Fingers need something to pull when a narrow network plug sits among full ports, where the plug itself can't be gripped. The handle is fixed to the plug's steel release slider and must stay with its own cable.

Datum in mm: the slider tongue's root, at mid-thickness; y runs rearward, z up.

- Tongue: 7 wide, 3.4 long, 0.6 thick, with a cross slot 4.2 x 1 centred at y 1.5.
- Cable: 5 diameter, axis at z 5.1. Its stiff boot is 6.4 diameter and ends at y 9.8.
- Neighbouring plugs limit the width to 14.
- Straight pull of 12.5 N; the handle must give way when cables are pushed aside.
- 0 to 70 °C.
- 200,000 a year.

A soft loop round the cable keeps the handle with its plug. The tab is a figure of eight: the cable passes through the oval, and a fingertip hooks the smaller ring behind.

The oval's opening is 9.2 x 18.6 mm and slopes up at 27°, so it clears both boot and cable. Its outside is 13.4 mm wide, within the 14 mm limit.

TPU of 55 Shore D bends aside yet carries the pull. At the ring, two bands of 1.1 x 1.2 mm with rounded edges give 2.5 mm², or 5 MPa at 12.5 N.

The tab is moulded straight over the tongue, which saves a fastening. Plastic fills the 4 mm² slot, and shear there is 12.5/(2 x 4) = 1.6 MPa. The skin over the steel is 0.6 mm, so the root's top lies 1 mm below the boot at rest.

The model, in FreeCAD:

```python
"""SFP pull tab."""

from math import cos, degrees, hypot, pi, radians, sin

import FreeCAD as App
import Part
from FreeCAD import Vector

S_SHEET = 0.6
TAB_T, TAB_SKIN = 1.2, 0.6
S_TONGUE_W, S_TONGUE_L, S_KEY, S_KEY_Y = 7, 3.4, (4.2, 1), 1.5  # the tab is moulded through this slot
S_TAB_SLOPE = 27  # the soft tab bends round its leg and straightens when pulled; it is drawn with one kink
S_OVAL, S_OVAL_BAND, S_WAIST_W, S_RING_Y, S_RING, S_RING_BAND = (6.7, 11.4), 2.1, 5.8, 32.9, (5.2, 7.2), 1.1
S_OVAL_Y = S_OVAL[1] - S_OVAL_BAND


def tab_root(tongue_w, tongue_l, t):
    """The end of a pull tab that is moulded round a slider's tongue, which begins at y = 0."""
    y0, y1 = 0.2, tongue_l + TAB_SKIN
    w, h = tongue_w + 1.6, t + 2 * TAB_SKIN
    root = Part.makeBox(w, y1 - y0, h, Vector(-w / 2, y0, -h / 2))
    upright = [e for e in root.Edges if abs(e.tangentAt(e.FirstParameter).z) > 0.99]
    return root.makeFillet(0.8, upright)


def make_sfp_tongue():
    """The slider's tongue, with the slot that keys the tab."""
    z = -S_SHEET / 2
    tongue = Part.makeBox(S_TONGUE_W, S_TONGUE_L, S_SHEET, Vector(-S_TONGUE_W / 2, 0, z))
    r = S_KEY[1] / 2
    end = S_KEY[0] / 2
    x, y0, y1 = end - r, S_KEY_Y - r, S_KEY_Y + r
    slot = Part.Wire([
        Part.LineSegment(Vector(-x, y0, z), Vector(x, y0, z)).toShape(),
        Part.Arc(Vector(x, y0, z), Vector(end, S_KEY_Y, z), Vector(x, y1, z)).toShape(),
        Part.LineSegment(Vector(x, y1, z), Vector(-x, y1, z)).toShape(),
        Part.Arc(Vector(-x, y1, z), Vector(-end, S_KEY_Y, z), Vector(-x, y0, z)).toShape(),
    ])
    return tongue.cut(Part.Face(slot).extrude(Vector(0, 0, S_SHEET)))


def waist_fillet(size, r):
    """Where a fillet of radius r leaves an ellipse for the waist: the ellipse's angle, x and y there, and y on the waist."""
    a, b = size
    low, high = 0, pi / 2
    for _ in range(60):
        t = (low + high) / 2
        n = hypot(b * cos(t), a * sin(t))
        if a * cos(t) + r * b * cos(t) / n > S_WAIST_W / 2 + r:
            low = t
        else:
            high = t
    return degrees(t), a * cos(t), b * sin(t), b * sin(t) + r * a * sin(t) / n


def upright_ellipse(size, y):
    """An ellipse on the tab's lower face, whose parameter starts at its top."""
    z = -TAB_T / 2
    return Part.Ellipse(Vector(0, y + size[1], z), Vector(-size[0], y, z), Vector(0, y, z))


def waist_arc(start, end, r):
    """The fillet from a point on an ellipse to a point on the waist."""
    centre = end + Vector(r if end.x > 0 else -r, 0, 0)
    towards = (start + end) * 0.5 - centre
    middle = centre + towards * (r / towards.Length)
    return Part.Arc(start, middle, end).toShape()


def make_sfp_pull_tab():
    """A figure of eight that rises from its root: the leg passes through the oval, and the finger takes the ring."""
    x, z = S_WAIST_W / 2, -TAB_T / 2
    oval_angle, oval_x, oval_y, oval_waist_y = waist_fillet(S_OVAL, 4)
    ring_angle, ring_x, ring_y, ring_waist_y = waist_fillet(S_RING, 4)

    def waist_side(side):
        """One side of the waist, from the oval to the ring."""
        low = Vector(side * x, S_OVAL_Y + oval_waist_y, z)
        high = Vector(side * x, S_RING_Y - ring_waist_y, z)
        return [
            waist_arc(Vector(side * oval_x, S_OVAL_Y + oval_y, z), low, 4),
            Part.LineSegment(low, high).toShape(),
            waist_arc(Vector(side * ring_x, S_RING_Y - ring_y, z), high, 4),
        ]

    oval = upright_ellipse(S_OVAL, S_OVAL_Y).toShape(radians(90 - oval_angle), radians(270 + oval_angle))
    ring = upright_ellipse(S_RING, S_RING_Y).toShape(radians(270 - ring_angle), radians(450 + ring_angle))
    outline = Part.Wire([oval] + waist_side(1) + [ring] + waist_side(-1)[::-1])

    up = Vector(0, 0, TAB_T)
    holes = [
        Part.Face(Part.Wire(upright_ellipse((size[0] - band, size[1] - band), y).toShape())).extrude(up)
        for size, band, y in ((S_OVAL, S_OVAL_BAND, S_OVAL_Y), (S_RING, S_RING_BAND, S_RING_Y))
    ]
    loop = Part.Face(outline).extrude(up).cut(holes)
    rims = [e for e in loop.Edges if abs(e.CenterOfMass.z) > TAB_T / 4]
    loop = loop.makeFillet(0.3, rims)
    loop = loop.rotated(Vector(0, 0, 0), Vector(1, 0, 0), S_TAB_SLOPE)
    loop = loop.translated(Vector(0, S_TONGUE_L + TAB_SKIN + 0.4, 0))

    below = Part.makeBox(30, 30, 5, Vector(-15, -15, -S_SHEET / 2 - TAB_SKIN - 5))
    tab = tab_root(S_TONGUE_W, S_TONGUE_L, S_SHEET).fuse(loop).cut(below).cut(make_sfp_tongue())
    return tab.removeSplitter()


result = make_sfp_pull_tab()
Part.show(result)
```
